Beside the tilt pinion of a welding positioner stands a roller bearing, 55 x 100 x 31 mm, that takes 30 kN from the gear teeth. Its pedestal must also stop the tilt at both ends.

Measure from the pinion's shaft, x forward. The drive base's top lies 172.5 mm below. Between the pinion's face and the reducer's hollow shaft there are 52 mm along the shaft. The bearing's outer ring must be free to slide endwise.

Two steel dogs on the tilting gear, each 60 mm long, land at x = 128. One comes down at the level end: its face is then 94 mm above the shaft and rises forward by 2°. The other comes up from below at full tilt: its face is 68 mm above the shaft and rises forward by 43°. Either may press with 42 kN from the drive plus up to 22 kN from a leaning load.

A pinion guard needs M6 threads at x = ±35, 102 mm below the shaft. Quantity: 150 a year.

Both dogs land at the same distance ahead of the shaft, one from above and one from below. A single horn can therefore serve both ends of the tilt, on the same plate that holds the bearing.

I flame-cut it from 40 mm S235. That fits the 52 mm gap with 6 mm on each side, and leaves the 31 mm bearing room to slide. The bore is 0.02 mm over the ring and is machined after the pedestal is welded to its base and relieved. At least 26 mm of steel surrounds it.

The horn's upper face rises by 2° and its lower face by 43°, so each dog lands flat. It reaches 40 mm beyond the 200 mm wide body. If all 64 kN pressed on its tip, the root would see 2.56 kN m on a section 51 mm high, about 148 MPa. A test with a full load leaning on the stop must confirm this.

The model, in CadQuery:

```python
"""Pedestal. Houses the steady bearing, whose outer ring floats in the bore; its horn stops the tilt at both ends.
Its origin is on the drive base's top, 172.5 under the pinion's shaft; y = 0 is the face toward the pinion."""

from math import sqrt
import cadquery as cq

AXIS_Z = 769  # the tilt axis, above the floor; it runs along y, and TILT_X is the pinion's shaft as seen from it
TILT_RANGE, OVERTRAVEL = 135, 2  # between the limit switches, and on from each to its steel stop
TILT_STOPS = (-OVERTRAVEL, TILT_RANGE + OVERTRAVEL)
PLAY = 0.02  # on the bore's diameter, over the bearing's outer ring
SEAT_DEPTH, SKIM = 2, 1  # milled out of a welded plate where the tilt drive sits, and where the sector does
SHELF_Z = 385
MODULE = 6
SECTOR_TEETH = 126
TILT_TEETH, TILT_SHIFT = 21, 0.5  # the profile shift, in modules, thickens the pinion's roots
BOX_130_FOOT = 147.5
BASE_T = 32
BASE_Z = SHELF_Z - SEAT_DEPTH + BASE_T
REDUCER_PAD_H = 23
SHIM_T = 2
BOX_LIFT = REDUCER_PAD_H + SHIM_T
SHAFT_RISE = BOX_LIFT + BOX_130_FOOT
TILT_CENTRES = MODULE * ((SECTOR_TEETH + TILT_TEETH) / 2 + TILT_SHIFT)
TILT_Z = BASE_Z + SHAFT_RISE
TILT_X = -sqrt(TILT_CENTRES**2 - (AXIS_Z - TILT_Z) ** 2)
STEADY_BEARING = (55, 100, 31)  # beside the tilt pinion; it bears 30 kN of its static 125
PEDESTAL_L = 200
PEDESTAL_H = 200
PEDESTAL_T = 40
SHROUD_SCREWS = ((-35, -102), (35, -102))
CRADLE_Y = 425
SECTOR_T = 30
SECTOR_EDGE = -38
SECTOR_Y = 2 * SKIM - CRADLE_Y - SECTOR_T / 2
DOG_X = 280
DOG_H = 40
DOG_DROPS = (0, 28)
HORN_X = 140  # the tip of the pedestal's horn, on which they land
PITCH = {3: 0.5, 4: 0.7, 5: 0.8, 6: 1, 8: 1.25, 10: 1.5, 12: 1.75, 14: 2, 16: 2, 20: 2.5}


def tap(body, places, d, depth):
    """Blind threads, drilled three pitches deeper."""
    body = body.pushPoints(places).hole(d, depth)
    return body.pushPoints(places).hole(round(d - PITCH[d], 1), depth + 3 * PITCH[d])


DOGS = [cq.Location((s * DOG_X, SECTOR_Y + SECTOR_T / 2, SECTOR_EDGE - drop - DOG_H)) for s, drop in zip((-1, 1), DOG_DROPS)]  # on the tilting gear when level, from the tilt axis


def horn_point(end, x):
    """The point of the pedestal at that x on which a dog lands: end 0 past level, end 1 past full tilt."""
    tilt = cq.Location((-TILT_X, 0, AXIS_Z - BASE_Z), (0, 1, 0), TILT_STOPS[end])
    face = cq.Plane(tilt * DOGS[end])
    return x, face.origin.z + (x - face.origin.x) * face.xDir.z / face.xDir.x


half = PEDESTAL_L / 2
horn_root = horn_point(1, half)
shoulder = horn_point(0, 0)
back = (-half, PEDESTAL_H)

pedestal = (
    cq.Workplane("XZ")
    .polyline([(-half, 0), (half, 0), horn_root, horn_point(1, HORN_X), horn_point(0, HORN_X), shoulder, back])
    .close()
    .extrude(-PEDESTAL_T)
)
for (x, z), radius in ((horn_root, 15), (shoulder, 60), (back, 60)):
    corner = cq.selectors.NearestToPointSelector((x, PEDESTAL_T / 2, z))
    pedestal = pedestal.edges("|Y").edges(corner).fillet(radius)

pedestal = (
    pedestal.copyWorkplane(cq.Workplane("XZ"))
    .pushPoints([(0, SHAFT_RISE)])
    .hole(STEADY_BEARING[1] + PLAY, PEDESTAL_T)
)
pedestal = tap(pedestal, [(x, SHAFT_RISE + z) for x, z in SHROUD_SCREWS], 6, 12)

result = pedestal
```
